This part closes the bay under a classroom robot and carries its 40 g cell. Heights count from the chassis underside, 7 mm above the floor; x runs left and y back from the centre of a pen hole, 19 mm across, which stays open. The bay's mouth is 62 × 35.4 mm, centred at y −30, and the cell lies level with the underside, below lightly squeezed foam. The chassis floor, 2 mm thick, has two openings 5.4 wide at y −7.2, from x 24.2 to 29.1 and from −27.8 to −22.9. M2.5 inserts sit at (±20, −52.5), 3.8 to 7.8 up; the slots below them let a thread pass 2.7 mm sideways. It must need a tool, keep its necked screws (M2.5 × 10, heads 1.3 high), fit one way only, and hang no lower than 3 mm above the floor. Make 20,000 a year.

Only two screws are wanted, so the rear edge hooks in. Two hooks pass up through the openings, and the door slides 2.7 mm to the left until their 2.5 mm toes lie on the chassis floor. Both toes point the same way, so that one slide seats them both. Turned end for end, the hooks find no openings, so it fits one way only.

The plate is ABS, 65.6 × 39 × 2.4 mm. It overlaps the bay's mouth by 1.8 mm all round and is flat under the cell. Its underside hangs 4.6 mm above the floor, and the screw heads 3.3.

Two ears carry the screw holes, which are cored, then drilled and tapped M2.5. Each screw is driven through its thread once and then hangs by its thinner neck, so it cannot fall out. The toes reach out past the edge of the plate's tabs, so the mould can reach up under them and the hooks need no slide.

CAD program (build123d, mm):

```python
"""Battery door. Its inner face lies at z = 0, and is flat under the cell. It slides to the left until two hooks lie on the chassis' floor, so it fits one way only.
The screws are driven through its two tapped holes, and then hang in them by their necks."""

import math
from build123d import *

SIDES = (1, -1)  # left, right
DRAFT = 1
FLOOR_Z = 7
FLOOR_TOP = 9
CELL_Y = -30
BAY, BAY_WALL, DOOR_T, DOOR_SCREW, DOOR_EAR = (30.8, 17.5), 2, 2.4, (20, -52.5), 7
HOOK_AT, HOOK_TAB, HOOK_W, HOOK_T, HOOK_TOE = (26, -7.2), 6, 5, 1.8, 2.5
CAPTIVE = 2.5


def both(*points):
    """Each point on the left and on the right."""
    return [(side * p[0], *p[1:]) for p in points for side in SIDES]


def lean(height, degrees=DRAFT):
    return abs(height) * math.tan(math.radians(degrees))


def holes(places, mouth, end, d, lead=0.3, plane=Plane.XY, draft=0):
    """Holes from the height mouth to the height end, with a lead-in."""
    way = math.copysign(1, end - mouth)
    outline = [(0, mouth), (d / 2 + lead, mouth), *([(d / 2, mouth + way * lead)] if lead else []), (d / 2 - lean(end - mouth, draft), end), (0, end)]
    return [plane.location * Pos(p[0], p[1]) * turned(outline) for p in places]


def rib(x0, x1, y0, y1, root, tip, draft=DRAFT):
    """A drafted rib or pocket with that rectangle at its tip."""
    (x0, x1), (y0, y1) = sorted((x0, x1)), sorted((y0, y1))
    a, b = ([(x0 - g, y0 - g, z), (x1 + g, y0 - g, z), (x1 + g, y1 + g, z), (x0 - g, y1 + g, z)] for g, z in ((lean(tip - root, draft), root), (0, tip)))
    return Solid(Shell([Face(Wire.make_polygon(f)) for f in (a, b, *((a[k - 1], a[k], b[k], b[k - 1]) for k in range(4)))]))


def turned(outline):
    """A solid of revolution about z, from its points (radius, height)."""
    return Solid.revolve(Face(Wire.make_polygon([(r, 0, z) for r, z in outline])), 360, Axis.Z)


def cut(*tools):
    add([t for group in tools for t in (group if isinstance(group, list) else [group])], mode=Mode.SUBTRACT)


ALONG_Y = Plane((0, 0, 0), x_dir=(1, 0, 0), z_dir=(0, -1, 0))  # its y is the product's z, and its z runs forward
DOOR_SCREWS = both(DOOR_SCREW)
HOOKS = [(x + HOOK_TAB / 2, y) for x, y in both(HOOK_AT)]  # the root of each toe; both point to the left
hole = CAPTIVE

seat = FLOOR_TOP - FLOOR_Z + 0.05
hook = [(-HOOK_T, 0), (0, 0), (0, seat), (HOOK_TOE - 1, seat), (HOOK_TOE, seat + 0.4), (HOOK_TOE, seat + HOOK_T), (0.1 - HOOK_T, seat + HOOK_T)]
with BuildPart() as part:
    with BuildSketch():
        with Locations((0, CELL_Y)):
            RectangleRounded(2 * (BAY[0] + BAY_WALL), 2 * (BAY[1] + BAY_WALL), 2)
        with Locations(*[(x, y + 2) for x, y in DOOR_SCREWS]):
            SlotCenterToCenter(4, DOOR_EAR, rotation=90)
        with Locations(*[(x, y - 2) for x, y in both(HOOK_AT)]):
            RectangleRounded(HOOK_TAB, HOOK_W + 6, 0.8)
    extrude(amount=-DOOR_T)
    chamfer(part.edges().group_by(Axis.Z)[0], 0.5)
    for x, y in HOOKS:
        with BuildSketch(ALONG_Y.offset(-y)):
            with Locations((x, 0)):
                Polygon(*hook, align=None)
        extrude(amount=HOOK_W / 2, both=True)
        cut([rib(x - HOOK_T - 1, x + HOOK_TOE + 1, y + way * HOOK_W / 2, y + way * HOOK_W, seat + HOOK_T, 0) for way in SIDES])
    cut(holes(DOOR_SCREWS, -DOOR_T, 0, hole, 0))

result = part.part
```
